We need a seal between a touchscreen's glass and the steel sheet in front of it, on a laboratory pump that gets dripped on and wiped with 70% ethanol. Positions are from the centre of the window in the sheet.

- Window: 98 x 57 mm, corners of 1 mm radius.
- Glass: 105.5 x 67 mm, flat, parallel to the sheet, its centre 2.5 mm below the window's centre.
- Gap between sheet and glass once the display is screwed down: 1.0 mm.
- The touch area, 95 x 54 mm, is centred in the window. It responds to pressure, so nothing may rest on it.
- Posts for the display stand on both sides and leave 113.8 mm of width between them.
- The seal meets splashes only, no standing pressure.
- It must stay in place on the sheet while the display is brought up from behind.
- Quantity: 400 a year.

Water that gets through the window must stop at the glass, without anything pressing on the touch area.

A frame of closed-cell foam does this, cut with a steel-rule die, which is cheap enough for 400 a year. It is 1.5 mm thick and the gap is 1.0 mm, so it is squeezed by a third. Foam of 1.0 mm would only touch the glass.

The opening is 98 x 57 mm, like the window, and so stays 1.5 mm outside the touch area all round. It sits 2.5 mm above the frame's middle, because the glass sits that much lower than the window.

Outside, the frame measures 109 x 70 mm, a little more than the glass. The glass's upper border is only 2.5 mm wide. A frame ending at the glass would have a strip that narrow, which is limp and hard to lay straight. Now its narrowest strip is 4 mm. Adhesive on the sheet's side holds it during assembly.

CAD program (FreeCAD, mm):

```python
"""Gasket. The origin is the frame's middle, 2.5 mm below the window's centre; y points up, z from the glass to the sheet."""

import FreeCAD as App
import Part
from FreeCAD import Vector

VIEW_L, VIEW_W, VIEW_UP = 97, 56, 2.5
WINDOW_L, WINDOW_W, WINDOW_CORNER = VIEW_L + 1, VIEW_W + 1, 1
GASKET_L, GASKET_W, GASKET_T = 109, 70, 1.5  # squeezed by a third on the glass's dead border


def rounded_plate(length, width, y=0):
    """A plate centred on (0, y), its upright edges rounded."""
    plate = Part.makeBox(length, width, GASKET_T, Vector(-length / 2, y - width / 2, 0))
    upright = [e for e in plate.Edges if e.BoundBox.ZLength > GASKET_T / 2]
    return plate.makeFillet(WINDOW_CORNER, upright)


gasket = rounded_plate(GASKET_L, GASKET_W)
gasket = gasket.cut(rounded_plate(WINDOW_L, WINDOW_W, VIEW_UP))

result = gasket
Part.show(result)
```
